In our gas regulator a PFA valve seat, 18.9 mm across with an 8 mm bore, lies on a shelf of 15 mm bore. Design the part that holds it down, 1,000 a year.

Heights are from the seat's top. The body's bore is 19 mm up to 1.8 mm, 25 mm up to 7.5 mm, then 53 mm. At 15 mm a ledge carries the diaphragm's rim; the clamp ring above also bears inwards to 50 mm diameter. The diaphragm dips to 14.7 mm.

A plastic bush guides the poppet's pin: 7.06 mm outside, 5.5 mm long, under a flange of 9 × 1.5 mm.

Gas rises through a 19 mm² valve gap, must reach the diaphragm, and leaves through the 53 mm room's floor. Proof pressure of 26 bar lifts the seat, and PFA sets with time. No thread, rubber, grease or metal rougher than Ra 0.4 µm may meet the gas, at −26 to 74 °C.

A screwed holder would put a thread in the gas, so this one is held by its rim. The clamp ring presses a 52 mm rim flush with the ledge, and a 2.5 mm web carries the force to the hub.

A bead under the hub, 15.8 to 17 mm in diameter and 0.25 mm deep, meets the seat over its shelf. The web has to bend to bring the rim flush, and then works as a spring that follows the plastic as it sets. I estimate 1.4 kN on the seat, still to be tested. Proof pressure lifts with 2.6 × π/4 × 19² = 740 N.

Four 4 mm cross holes, 50 mm² together, let the gas out just above the 19 mm pocket. Six 5 mm holes in the web pass outlet pressure to the diaphragm. The web's top at 12 mm leaves the bush's flange 1.2 mm below the dipped diaphragm.

The part is turned from 316L, drilled and electropolished.

The model, in OpenSCAD:

```openscad
// Seat holder. Threadless: the clamp plate holds its rim down inside the seal, and its web springs on the seat with 1.4 kN.

$fn = 180;
eps = 0.01;

LEDGE_Z = 44;
ROOM_D = 53;
OUTLET_X = -18;
SEAT_D = 19;
SEAT_T = 3;
SEAT_Z = 26;
SEAT_BITE = 0.25;
HOLDER_BORE = 10;
HOLDER_RECESS = 6.5;
WEB_Z = 9.5;
WEB_T = 2.5;
GUIDE_D = 7;
FLOW_HOLES = 4;
FLOW_D = 4;
FLOW_Z = 4;
SENSE_HOLES = 6;
SENSE_D = 5;
WAVE_OUT = 49.2;
HOLDER_Z = SEAT_Z + SEAT_T;

hub = SEAT_D - 0.1;
rim = ROOM_D - 1;
top = LEDGE_Z - HOLDER_Z;
floor = WEB_Z + WEB_T;

// Points that replace the square corner b between a and c: an arc, or a chamfer if size is negative.
function corner(a, b, c, size) =
    let (u = (a - b) / norm(a - b), v = (c - b) / norm(c - b))
    is_undef(size) ? [b]
    : size < 0 ? [b - size * u, b - size * v]
    : [for (t = [0 : 7.5 : 90]) b + size * (u * (1 - sin(t)) + v * (1 - cos(t)))];

// Profile to revolve, through [diameter, z]. A third number rounds that corner, or chamfers it if negative.
module half_section(corners) {
    n = len(corners);
    p = [for (c = corners) [c[0] / 2, c[1]]];
    polygon([
        for (i = [0 : n - 1])
            each corner(p[(i + n - 1) % n], p[i], p[(i + 1) % n], corners[i][2])
    ]);
}

module holder() {
    difference() {
        rotate_extrude()
            half_section([
                [HOLDER_BORE, 0], [15.2, 0], [15.8, -SEAT_BITE], [17, -SEAT_BITE],
                [17.6, SEAT_BITE], [hub, SEAT_BITE, -0.2],
                [hub, WEB_Z, 1.5], [rim, WEB_Z, -1.5], [rim, top],
                [WAVE_OUT, top, 0.4], [WAVE_OUT, floor, 0.8],
                [GUIDE_D, floor, -0.3], [GUIDE_D, HOLDER_RECESS], [HOLDER_BORE, HOLDER_RECESS]
            ]);

        for (i = [0 : FLOW_HOLES - 1])
            rotate([0, 0, i * 360 / FLOW_HOLES])
                translate([FLOW_D, 0, FLOW_Z])
                    rotate([0, 90, 0])
                        cylinder(d = FLOW_D, h = SEAT_D / 2 - FLOW_D);

        // outlet pressure reaches the diaphragm
        for (i = [0 : SENSE_HOLES - 1])
            rotate([0, 0, i * 360 / SENSE_HOLES])
                translate([-OUTLET_X, 0, WEB_Z - eps])
                    cylinder(d = SENSE_D, h = WEB_T + 2 * eps);
    }
}

holder();
```
